Eight rollers carry a tracked sprayer on its tracks, and each turns on a fixed axle; 800 axles are needed a year. Measured from the roller's middle, the frame's two 4 mm side plates have their inner faces at ±54 mm, each with a 10.5 mm hole on the axis. Two 20 x 47 x 14 ball bearings sit in the roller, between 26.5 and 40.5 mm on either side. A loose spacer with a 20.2 mm bore fills the space from each bearing to the plate. When one roller meets a stone in a jolt it takes 4 kN. The axle must hold the bearings' inner rings still, tie the two plates together, and be released from outside the frame, in mud.

Everything on this axle is held by end clamping. A 25 mm shoulder in the middle ends at ±26.5 mm, and each inner ring is squeezed between that shoulder and its spacer by a bolt through the side plate.

For this to work the axle must not touch the plates. I make it 107 mm long in a 108 mm frame, half a millimetre short at each end, so the bolts pull on the spacers and not on the axle's ends. Each end is tapped M10, 22 mm deep.

The bearing seats are 20.01 mm for a light press fit, with a lead-in at the ends. Under 4 kN each bearing passes 2 kN at 20.5 mm from the plate, which is 41 Nm. At the bearing the 20 mm seat, less its thread, has 736 mm3, so the stress is 56 MPa. C45 bar, turned at both ends and zinc plated, carries that easily. The bearing seats are turned with stock to spare and ground to 20.01 mm after plating: 8 µm of zinc on a finished seat would make it 20.026 mm, and k5 ends at 20.011 mm.

The part in CadQuery (millimetres):

```python
"""Roller axle."""

import cadquery as cq

FRAME_W = 116
FRAME_T = 4
FRAME_IN = FRAME_W - 2 * FRAME_T
ROLLER_W = 92
WHEEL_BORE = 20
WHEEL_BEARING = 14
BEARING_INSET = 5.5
AXLE_SHOULDER = 25
AXLE_THREAD = 22
ROLLER_AXLE_L = FRAME_IN - 1


def turned(*profile):
    """Revolves (diameter, z) corners about Z."""
    return (
        cq.Workplane("XZ")
        .polyline([(d / 2, z) for d, z in profile])
        .close()
        .revolve(360, (0, 0, 0), (0, 1, 0))
    )


def axle_profile(length, wheel_width):
    """Half of a wheel's axle, from its middle: shoulder, bearing seat (k5) and lead-in."""
    seat, shoulder = WHEEL_BORE + 0.01, wheel_width / 2 - BEARING_INSET - WHEEL_BEARING
    return [(AXLE_SHOULDER, 0), (AXLE_SHOULDER, shoulder), (seat, shoulder), (seat, length / 2 - 0.6), (seat - 1.2, length / 2)]


length = ROLLER_AXLE_L
wheel_width = ROLLER_W

result = turned(
    (0, 0), *axle_profile(length, wheel_width), (10, length / 2), (10, length / 2 - AXLE_THREAD), (8.5, length / 2 - AXLE_THREAD),
    (8.5, length / 2 - AXLE_THREAD - 5), (0, length / 2 - AXLE_THREAD - 7.5),  # M10
).mirror("XY", union=True)
```
